One of two upright walls of a tote robot's sliding carrier. Datum: the wall's tote-side face, the robot's middle, the floor (mm).

- Two rail blocks carry it, their faces 8 outside the datum. They are centred 57.5 to either side at height 205, each with four M3 threads, 15 x 20 apart.
- A chain runs 8.5 inside the datum round sprockets of 34.4 pitch radius, at +254 and -254, height 205. The first has a 12 mm shaft. The second, held by an M6 screw, must shift 1 inward and 9 outward.
- Each finger on the chain has two rollers, 8 across and 25.4 apart, that reach 4 past the datum. They need guidance all round. A pin of the chain drives the finger by a notch, in which it can ride 9 outward.
- A second 12 mm shaft passes at +112.2, height 38. It turns the first sprocket's shaft through a primary chain, 13.5 outside the datum. Flanged bearings 12 x 21 x 5 are to hand, two per shaft.
- A tray's flange lies on the tote side, over a 1 mm shim, height 64 to 88. The tote's rim overhangs at 290, and its finger pockets hang down to 256.
- The tote side also carries a chain guide, on six M4 screws, and a tote guide, on three M5 at height 105. The outside carries the primary chain's tensioner, on two M4.
- Load: 200 N of weight, 200 N of pull in the fingers' chain, 460 N in the primary chain.
- 500 a year.

The rail blocks leave exactly 8 mm, so the wall is 8 mm 6061 plate. It also serves as the fingers' guide: a track 8.2 mm wide and 4.6 deep is milled into the tote side, with 3.4 mm left behind it.

On the straights the track follows the chain's pitch line. Round the sprockets its radius grows to 36.7 mm, because each roller sits 12.7 mm off the finger's middle: √(34.4² + 12.7²). This keeps the finger on the chain. The idler shifts while the track stays, so there the chain's pin rides up to 9 mm outward in the finger's notch.

Track and bearing seats are cut in one set-up, so that they agree. Two bearings share each through seat, with their flanges on opposite faces. The idler gets a 6.6 mm slot with 10 mm of movement.

The laser cuts the outline, 598 mm long, with a lobe down to height 22 round the lower shaft, and large windows that save weight. The rail blocks' screws are sunk 3 mm into the tote side.

The model, in CadQuery:

```python
"""End wall."""

import math
import cadquery as cq

SIDES = (-1, 1)
CLEAR = {3: 3.4, 4: 4.5, 5: 5.5, 6: 6.6, 8: 9}
LEAD_IN = 0.4  # chamfer at the mouth of a seat
TIGHT = 0.01  # a ball bearing's seat is so much under size (M7), and its journal so much over (k5)
PLATE = 8
CHAIN_BEARING = (12, 21, 5)
WALL_Z = 64
WALL_Y = 270
CHAIN_PITCH = 6.35
SPROCKET_TEETH = (34, 15)
CHAIN_Z = 205
SHAFT_Z = 38
FINGER_SPAN, PRIMARY_SPAN = 80, 34.5  # between the sprockets, in pitches; the two fingers of a chain stand as far apart
SPROCKET_Y = FINGER_SPAN * CHAIN_PITCH / 2
CHAIN_R = CHAIN_PITCH / 2 / math.sin(math.pi / SPROCKET_TEETH[0])
PRIMARY_ANGLE = math.degrees(math.asin((CHAIN_Z - SHAFT_Z) / (PRIMARY_SPAN * CHAIN_PITCH)))
SHAFT_Y = SPROCKET_Y - PRIMARY_SPAN * CHAIN_PITCH * math.cos(math.radians(PRIMARY_ANGLE))
IDLER_SLACK, TAKE_UP = 1, 9  # the idler slides in to close the finger chain, and out to take up 1.5% of its length
TENSIONER_AT = 155
TENSIONER_SCREWS = (13, 27)
TRACK_W = 8.2
TRACK_DEEP = 4.6
FINGER_BASE = 4 * CHAIN_PITCH  # between its rollers
TRACK_R = math.hypot(CHAIN_R, FINGER_BASE / 2)  # at the ends, which keeps the finger's notch on the pitch circle
CHAIN_GUIDE_Y = 215
RAIL12 = dict(length=268, wide=12, high=8, waist=10, hole=3.5, head=6, sink=4.5, top=13, gap=3, block=(34.7, 27, 21.7), pattern=(15, 20), thread=3, deep=3.5)
CARRIER_BLOCK_Y = 57.5
TRAY_SCREW_Z = 80
TRAY_SCREW_Y = (-240, -80, 80, 240)
GUIDE_Z = 95
GUIDE_H = 20
GUIDE_SCREW_Y = (-230, 0, 230)


def corners(w, h, x=0, y=0):
    return [(x + i * w / 2, y + k * h / 2) for i in SIDES for k in SIDES]


def shape(points, r=0):
    """A polygon with rounded corners; a third number is that corner's own radius."""
    sketch = cq.Sketch().polygon([p[:2] for p in points + points[:1]])
    for p in points:
        if radius := p[2] if len(p) > 2 else r:
            sketch.reset().vertices(cq.selectors.NearestToPointSelector((*p[:2], 0))).fillet(radius)
    return sketch.reset()


def window(x0, x1, y0, y1, r=8):
    return shape([(x0, y0), (x1, y0), (x1, y1), (x0, y1)], r)


def plate(sketch):
    return cq.Workplane("XY").placeSketch(sketch).extrude(-PLATE)


def beside_chain(off):
    """(y, z) on the tensioner's line, so far outside the primary chain."""
    a, off = math.radians(PRIMARY_ANGLE), off + CHAIN_PITCH / 2 / math.sin(math.pi / SPROCKET_TEETH[1]) + 3.05
    return SHAFT_Y + TENSIONER_AT * math.cos(a) + off * math.sin(a), SHAFT_Z + TENSIONER_AT * math.sin(a) - off * math.cos(a)


WALL_BLOCK_SCREWS = [p for s in SIDES for p in corners(*RAIL12["pattern"], s * CARRIER_BLOCK_Y, CHAIN_Z)]
WALL_SEATS = [(SPROCKET_Y, CHAIN_Z), (SHAFT_Y, SHAFT_Z)]
WALL_TENSIONER_SCREWS = [beside_chain(off) for off in TENSIONER_SCREWS]
GUIDE_SCREWS = [(y, GUIDE_Z + GUIDE_H / 2) for y in GUIDE_SCREW_Y]
CHAIN_GUIDE_SCREWS = [(s * (CHAIN_GUIDE_Y - 8), CHAIN_Z) for s in SIDES] + corners(2 * CARRIER_BLOCK_Y, 45, 0, CHAIN_Z)


def make_track():  # the fingers' rollers run in this track
    middle = cq.Workplane("XY", origin=(0, CHAIN_Z, 0))
    inner, outer = 2 * TRACK_R - TRACK_W, 2 * CHAIN_R + TRACK_W
    island = (
        middle.slot2D(2 * SPROCKET_Y + inner, inner)
        .extrude(-TRACK_DEEP)
        .intersect(
            cq.Workplane("XY", origin=(0, CHAIN_Z, 0))
            .rect(2 * (SPROCKET_Y + 45), 2 * CHAIN_R - TRACK_W)
            .extrude(-TRACK_DEEP)
        )
    )
    return (
        cq.Workplane("XY", origin=(0, CHAIN_Z, 0))
        .slot2D(2 * SPROCKET_Y + outer, outer)
        .extrude(-TRACK_DEEP)
        .pushPoints([(s * SPROCKET_Y, 0) for s in SIDES])
        .circle(TRACK_R + TRACK_W / 2)
        .extrude(-TRACK_DEEP)
        .cut(island)
    )


def make_drive_wall():  # z = 0 faces the tote
    end, top, low = SPROCKET_Y + 45, CHAIN_Z + 45, SHAFT_Z - 16
    part = plate(shape([(-WALL_Y, WALL_Z), (SHAFT_Y - 18, WALL_Z, 4), (SHAFT_Y - 16, low, 15), (SHAFT_Y + 16, low, 15), (SHAFT_Y + 18, WALL_Z, 4), (WALL_Y, WALL_Z), (WALL_Y, 160, 20), (end, 180, 20), (end, top, 44), (-end, top, 44), (-end, 180, 20), (-WALL_Y, 160, 20)], 4))
    for s in SIDES:
        part = part.cut(plate(window(s * 76, s * 198, 181, 229)))
        post = [(218, 161)] if s > 0 else [(-218, 118), (-248, 118), (-248, 161)]
        part = part.cut(plate(shape([(s * 12, 88), (s * 218, 88), *post, (s * 4, 161), (s * 4, 130), (s * 12, 118)], 6)))  # a web stays between these; on the opposite wall it works a switch
    part = part.cut(plate(window(-39, 39, 181, 229)))
    part = (
        part.pushPoints([((IDLER_SLACK - TAKE_UP) / 2 - SPROCKET_Y, CHAIN_Z)])
        .slot2D(IDLER_SLACK + TAKE_UP + CLEAR[6], CLEAR[6])
        .cutBlind(-PLATE)
    )
    part = part.cut(make_track())

    seat = CHAIN_BEARING[1] - TIGHT
    part = (
        part.pushPoints(WALL_SEATS)
        .hole(seat)
        .edges("%CIRCLE")
        .filter(lambda e: abs(e.radius() - seat / 2) < 1e-3)
        .chamfer(LEAD_IN)
    )
    return (
        part.pushPoints(WALL_BLOCK_SCREWS)
        .cboreHole(CLEAR[3], 6, 3)
        .pushPoints(GUIDE_SCREWS)
        .hole(CLEAR[5])
        .pushPoints([(y, TRAY_SCREW_Z) for y in TRAY_SCREW_Y] + WALL_TENSIONER_SCREWS + CHAIN_GUIDE_SCREWS)
        .hole(4)
    )


result = make_drive_wall()
```
